Prints of 102 x 152 mm leave a printer inside a robot and must end up outside its rear door, where a guest picks them up. Datum: the middle of the lower edge of the door's slot, on the outside face. The slot is 130 wide and 64 high. The door is 3 mm thick and leans 12.3 degrees, its top toward the robot.

The printer's outlet is 120 wide; its lower edge lies 59 horizontally inward and 48 above the datum. The door has 4.5 holes at ±45 across, 9 and 27 below the slot. Nothing may stand out more than 97 horizontally, or it will catch on door frames as the robot turns. A hand or knee may press on the outer end with 100 N. It is in full view and often touched. 150 a year.

A print has to drop, slide and stop without help, so the chute is one folded strip with two slopes. A 64 mm guide reaches through the slot to just below the printer's outlet. A flat of 40 mm lies on the door and takes the four M4 screws. An 80 mm tray then leads outward at about 25 degrees below level. From the guide's top to the 26 mm lip is about 170 mm, room for a 152 mm print.

Cheeks 20 mm high stand 124 mm apart, so prints cannot slide off sideways. Outer corners are rounded to 6 mm for hands.

It is 2 mm aluminium, laser-cut with five bends, deburred and powder coated. A press of 100 N on the lip acts 84 mm from the lower fold: 8.4 N m on a section 120 x 2, 105 MPa against a yield near 190. The lip ends 4 mm inside the room allowed.

The model, in build123d:

```python
"""Print chute.

The origin lies on the door's outside face, 80 up the slope from the brief's datum; y runs up the door, z out of it.
"""

from build123d import *

CLEAR = {3: 3.4, 4: 4.5, 5: 5.5, 6: 6.6, 8: 9}  # clearance holes
SLOT_W = 120
CHUTE_V, CHUTE_BACK, CHUTE_LIP, CHEEK_H, CHEEK_L = -77, 40, 26, 20, 52
CHUTE_GUIDE, CHUTE_TRAY = (64, 36), (80, 53)  # length, degrees off the door
CHUTE_SCREWS = [(u, CHUTE_V - drop) for u in (-45, 45) for drop in (12, 30)]
SHEET_T = 2
LEFT = (1, 0, 0)
HANGING = (Align.CENTER, Align.CENTER, Align.MAX)


def holes(plane, points, d, depth):
    """Holes in the piece in hand, from a plane against its normal."""
    with Locations(*[plane.location * Pos(*p) for p in points]):
        Cylinder(d / 2, depth, align=HANGING, mode=Mode.SUBTRACT)


def folded(plane, points, t, width):
    """A bent strip along its middle line, inner radius t, as wide to both sides of the plane."""
    with BuildPart() as strip:
        with BuildSketch(plane):
            with BuildLine():
                FilletPolyline(*points, radius=1.5 * t)
            trace(line_width=t)
        extrude(amount=width / 2, both=True, dir=plane.z_dir)
    return strip.part


t, (guide, rise), (tray, fall) = SHEET_T, CHUTE_GUIDE, CHUTE_TRAY
crest, foot = Vector(CHUTE_V, t / 2), Vector(CHUTE_V - CHUTE_BACK, t / 2)
inward, outward, upward = (Vector(1, 0).rotate(Axis.Z, angle) for angle in (-rise, 180 - fall, 90 - fall))
tip, wall = foot + outward * tray, SLOT_W / 2 + 1.5 * t
middle = tip - outward * (CHEEK_L / 2 + 3 * t)
with BuildPart() as cheeks:
    add(folded(Plane((0, middle.X, middle.Y), x_dir=LEFT, z_dir=(0, outward.X, outward.Y)), [(0, 0), (wall, 0), (wall, CHEEK_H)], t, CHEEK_L))
    split(bisect_by=Plane.YZ.offset(SLOT_W / 2))
    mirror(about=Plane.YZ)
with BuildPart() as chute:
    add(folded(Plane.YZ, [crest + inward * guide, crest, foot, tip, tip + upward * CHUTE_LIP], t, SLOT_W))
    add(cheeks.part)
    ends = chute.faces().filter_by(lambda face: min(abs(face.area - t * length) for length in (SLOT_W, CHEEK_L)) < 0.01)
    fillet(ends.edges().filter_by(lambda edge: edge.length < 2 * t), 6)
    holes(Plane.XY.offset(t), CHUTE_SCREWS, CLEAR[4], t)

result = chute.part
```
